A small air cylinder needs a front cap that guides its 5.96 mm rod and ends its stroke. Depths count from the housing's front face, with which the cap is flush.

It sits in a 13.6 mm mouth with a step at 11.9 mm. A 0.8 mm retaining ring, whose bore shrinks to 10.95 mm as it is fitted, holds it at 2.4 mm. Inside go a wiper (heel 8.15 × 0.9 mm, its lip 7.4 mm across at the root and reaching forward to 0.8 mm), a 6 × 9 × 4 mm press-in bush with its front at 3 mm, and an 8.7 mm return spring that rests on the bush. A 12 × 0.8 mm O-ring seals cap to housing. The spring's room must breathe to a 2 mm vent in the housing at 6 mm, at any angle of the cap.

The piston's cushion, 9.45 to 11.05 mm across its pads, strikes the rear at 11.75 mm with about 530 N. The bush carries 21 N sideways. Yearly need: 10,000.

Everything here is round, so I turn it from 6061-T6 bar, drill one cross hole and anodise it. The inside steps down toward the front: a 9.3 mm spring pocket, a 9 mm bush seat, an 8 mm wiper seat and a 7.5 mm opening. Wiper, bush and spring then enter from the rear, and the bush shuts the wiper in.

Flange and rear pilot are both 13.56 mm, one each side of the bush's middle, so 21 N doesn't rock the cap. Between them a 12 mm waist makes an air way all round. It meets the vent at any angle, and a 1.5 mm hole joins it to the spring pocket. The waist's wall is 1.35 mm, and 530 N over its 45 mm² is only 12 MPa.

The O-ring's groove is 12.32 mm across and squeezes the cord by 20%. The boss is 10.4 mm at its root, which clears the ring as it closes.

The model, in CadQuery:

```python
"""Bearing cap. The inside steps down toward the front: wiper, bush and spring all go in from the rear."""

import math
import cadquery as cq

STROKE = 5
CHAMFER = 0.3  # lead-in of inner bores and ends
LEAD = 0.2  # a side, where a seal or a close fit goes on
EDGE_BREAK = 0.1
SQUEEZE = 0.2  # of the O-ring's cord
LENGTH = 35.5
MOUTH_D = 13.6
LEAD_ANGLE = 30
REAR_WALL = 3.5
RING_DEPTH = 1.6
RING_THICK = 0.8
BOSS_D = 10.1
BOSS_ROOT_D = 10.4
BOSS_CHAMFER = 0.2
OPENING_D = 7.5
OPENING_DEPTH = 1.9
CAP_PLAY = 0.04  # on the diameter
CAP_FLANGE = 2.5
CAP_PILOT = 2
CAP_CORD = 0.8  # O-ring 12 x 0.8
CAP_GROOVE_WIDTH = 1.1
WAIST_D = 12  # an air way all round, under the vent
BREATHER_D = 1.5  # from the spring's pocket to the waist
WIPER_SEAT_D = 8  # open to the rear, until the bush shuts it
WIPER_SEAT_LENGTH = 1.1
SPRING_POCKET_D = 9.3
BUSH_D = 9
BUSH_LENGTH = 4
WASHER_THICK = 0.8
MAGNET_LENGTH = 3
MAGNET_PLAY = 0.15  # end play of the magnet in the piston
FLANGE = 0.8
SEAL_SEAT_LENGTH = 2.6
COLLAR = 2
GUIDE_LENGTH = 5
BUFFER_HEIGHT = 2.5
REAR_BUFFER_HEIGHT = 2.6
HUB_LENGTH = MAGNET_LENGTH + MAGNET_PLAY
GUIDE_LAND = (GUIDE_LENGTH - MAGNET_LENGTH) / 2
PISTON_LENGTH = HUB_LENGTH + GUIDE_LAND + FLANGE + SEAL_SEAT_LENGTH
DISC_LENGTH = COLLAR + FLANGE + GUIDE_LAND
FLOOR_DEPTH = LENGTH - REAR_WALL
NUT_DEPTH = FLOOR_DEPTH - REAR_BUFFER_HEIGHT
WASHER_DEPTH = NUT_DEPTH - WASHER_THICK
PISTON_DEPTH = WASHER_DEPTH - PISTON_LENGTH
SHOULDER_DEPTH = PISTON_DEPTH - DISC_LENGTH
BUFFER_DEPTH = SHOULDER_DEPTH + COLLAR
CAP_LENGTH = BUFFER_DEPTH - BUFFER_HEIGHT - STROKE
BOSS_LENGTH = RING_DEPTH + RING_THICK
CAP_GROOVE_DEPTH = BOSS_LENGTH + CAP_FLANGE / 2
WAIST_DEPTH = BOSS_LENGTH + CAP_FLANGE
PILOT_DEPTH = CAP_LENGTH - CAP_PILOT
BUSH_DEPTH = OPENING_DEPTH + WIPER_SEAT_LENGTH
SPRING_DEPTH = BUSH_DEPTH + BUSH_LENGTH
BREATHER_DEPTH = (SPRING_DEPTH + PILOT_DEPTH) / 2
CAP_D = MOUTH_D - CAP_PLAY
CAP_GROOVE_D = MOUTH_D - 2 * CAP_CORD * (1 - SQUEEZE)


def half_section(*corners):
    """The half section of a round piece, from corners given as (diameter, z)."""
    return cq.Workplane("XZ").polyline([(d / 2, z) for d, z in corners]).close()


def lead_length(step):
    """How long a lead-in is that narrows by step a side."""
    return step / math.tan(math.radians(LEAD_ANGLE))


outside = half_section(
    (0, 0), (BOSS_D - 2 * BOSS_CHAMFER, 0), (BOSS_D, -BOSS_CHAMFER), (BOSS_ROOT_D, -BOSS_LENGTH),
    (CAP_D, -BOSS_LENGTH), (CAP_D, -WAIST_DEPTH), (WAIST_D, -WAIST_DEPTH), (WAIST_D, -PILOT_DEPTH), (CAP_D, -PILOT_DEPTH),
    (CAP_D, -CAP_LENGTH + lead_length(LEAD)), (CAP_D - 2 * LEAD, -CAP_LENGTH), (0, -CAP_LENGTH))
inside = half_section(
    (0, 0), (OPENING_D, 0), (OPENING_D, -OPENING_DEPTH), (WIPER_SEAT_D, -OPENING_DEPTH),
    (WIPER_SEAT_D, -BUSH_DEPTH + CHAMFER), (WIPER_SEAT_D + CHAMFER, -BUSH_DEPTH), (BUSH_D, -BUSH_DEPTH),
    (BUSH_D, -SPRING_DEPTH + CHAMFER), (SPRING_POCKET_D, -SPRING_DEPTH),
    (SPRING_POCKET_D, -CAP_LENGTH + EDGE_BREAK), (SPRING_POCKET_D + 2 * EDGE_BREAK, -CAP_LENGTH), (0, -CAP_LENGTH))
groove = (  # the O-ring's groove
    cq.Workplane("XY", origin=(0, 0, -CAP_GROOVE_DEPTH))
    .circle(MOUTH_D / 2)
    .circle(CAP_GROOVE_D / 2)
    .extrude(CAP_GROOVE_WIDTH / 2, both=True)
)
breather = (
    cq.Workplane("XZ", origin=(0, 0, -BREATHER_DEPTH))
    .circle(BREATHER_D / 2)
    .extrude(-MOUTH_D / 2)
)
cap = (
    outside.revolve(360, (0, 0, 0), (0, 1, 0))
    .cut(inside.revolve(360, (0, 0, 0), (0, 1, 0)))
    .cut(groove)
    .cut(breather)
)

result = cap
```
